- Joins a soil-cutting half cone to the hinged holder above it, so that the worn cone can be changed. Two such halves meet at a seam.
- Datum: the cone's axis, x away from the seam.
- Half cone: stainless, 2 mm wall, 90 mm across outside at its top; its tip is 211 mm lower.
- Holder: flat underside, M5 threads on a 54 mm radius at 0 and ±42 degrees from x, and an 85 mm round passage that seedlings fall through.
- The halves above the cones must not touch when the cones shut.
- Load at the tip: 200 N upward, and up to 340 N inward if a stone holds the cone.
- Wet, abrasive soil.
- 300 a year.

The flange is welded to a stainless cone and lives in wet soil, so it is stainless 304 too. It is laser cut from 3 mm sheet and tumbled to take off the burrs.

Its shape is half a ring: 61 mm outside radius and an 85 mm hole that matches the passage, so nothing catches a plug. The cone's wall is 43 to 45 mm from the axis and lands on the ring, except for its last 3 mm at each end, which stand free beside the seam. The straight edge is cut back 3 mm from the seam, which leaves 6 mm between two flanges and lets the cones meet first. The ends are trimmed at ±52 mm.

A 340 N inward push at the tip makes 72 N m. Prying about the straight edge, it pulls the outermost screw with roughly 700 N, which an M5 holds. The three holes are 5.5 mm.

The part in CadQuery (millimetres):

```python
"""Jaw flange."""

from math import cos, radians, sin
import cadquery as cq

CLEAR = {3: 3.4, 4: 4.5, 5: 5.5, 6: 6.6, 8: 9, 10: 11}


def polar(r, angle):
    return r * cos(radians(angle)), r * sin(radians(angle))


JAW_L = 240
JAW_T = 2
HOLDER_Z = -26
JAW_FLANGE_T, JAW_FLANGE_R, JAW_FLANGE_X, JAW_FLANGE_HALF = 3, 61, 3, 52
JAW_TOP = HOLDER_Z - JAW_FLANGE_T
JAW_ROWS = [(45, 45, 0, JAW_TOP), (37, 40, 0, -100), (25, 34, 1, -170), (4, 26, 3, -JAW_L)]
JAW_MOUTH = JAW_ROWS[0][0] - JAW_T - 0.5
JAW_SCREWS = [polar(54, a) for a in (-42, 0, 42)]

bounds = cq.Workplane("XY", origin=(JAW_FLANGE_X, 0, 0)).box(
    JAW_FLANGE_R, 2 * JAW_FLANGE_HALF, JAW_FLANGE_T, centered=(False, True, False)
)

flange = (
    cq.Workplane("XY")
    .circle(JAW_FLANGE_R)
    .circle(JAW_MOUTH)
    .pushPoints(JAW_SCREWS)
    .circle(CLEAR[5] / 2)
    .extrude(JAW_FLANGE_T)
    .intersect(bounds)
)

result = flange
```
